A camera slider stands on four levelling feet, each on an upright M5 bolt that screws into the underside of an end plate. We need the part that stops a set foot from turning, worked by fingers alone.

The plate's underside is the datum. It is 10 mm wide, with 0.4 chamfers, and the bolt is in the middle of that width. With the foot fully in, the rubber foot's top lies 5.5 mm below the underside, and the part must fit between them. At one foot a cover begins 5.5 mm from the bolt's axis, level with the plate's underside. The part must turn freely beneath it.

A foot carries up to 40 N. Users are often in a hurry and in dim rooms, so the part should be easy to find. 6,000 a year.

A threaded ring that jams against the plate locks the bolt without a tool. It is round throughout, so it is turned from 6061 bar, knurled and tapped M5.

The rim is 19 mm across and 4 thick, which gives fingers a grip. A straight knurl of 1 mm pitch keeps them from slipping.

Only a hub touches the plate. At 9 mm across it fits the flat that remains between the chamfers, and it ends 1 mm short of the cover. It stands 1 mm above the rim, so the rim turns clear under the cover. Total height is 5 mm, which leaves 0.5 above the rubber foot when that is fully in. The thread runs through all 5 mm, one bolt diameter, which is ample for finger force.

Both ends of the thread have a lead-in. The ring is anodised red so that it can be found.

The part in build123d (millimetres):

```python
"""Lock ring, as it stands under the plate: z = 0 is its lower face, and the hub's top, at z = 5, bears on the plate's underside."""

import math
from build123d import *

M5 = (5, 0.8, 4.2, 5.5)
LEAD_IN = 0.3
EDGE_BREAK = 0.4
KNURL_PITCH, KNURL_DEPTH = 1, 0.15
RING_D, RING_THICK, RING_HUB_D, RING_HUB = 19, 4, 9, 1
BOTTOM = (Align.CENTER, Align.CENTER, Align.MIN)
TOP = (Align.CENTER, Align.CENTER, Align.MAX)


def face_at(origin, outward):
    """The place of a hole's mouth, its z pointing out of the metal."""
    return Plane(origin, z_dir=outward).location


def countersinks(mouths, d, depth=None):
    depth = depth or d / 4
    with Locations(*mouths):
        Cone(d / 2 - depth, d / 2, depth, align=TOP, mode=Mode.SUBTRACT)


def end_edges(part):
    """The outer edges of a prism's top and bottom."""
    faces = part.faces().filter_by(Plane.XY).sort_by(Axis.Z)
    return faces[0].outer_wire().edges() + faces[-1].outer_wire().edges()


def straight_knurl(d, z, length):
    """Vee grooves round a rim of d, upward from z."""
    with BuildSketch(Plane.XY.offset(z)) as grooves:
        with PolarLocations(d / 2, round(math.pi * d / KNURL_PITCH)):
            RegularPolygon(KNURL_DEPTH, 4)
    extrude(grooves.sketch, length, mode=Mode.SUBTRACT)


with BuildPart() as ring:
    Cylinder(RING_D / 2, RING_THICK, align=BOTTOM)
    chamfer(end_edges(ring), EDGE_BREAK)
    straight_knurl(RING_D, 0, RING_THICK)
    Cylinder(RING_HUB_D / 2, RING_THICK + RING_HUB, align=BOTTOM)
    Hole(M5[0] / 2)
    countersinks([Pos(Z=RING_THICK + RING_HUB), face_at((0, 0, 0), (0, 0, -1))], M5[0] + 2 * LEAD_IN)

result = ring.part
```
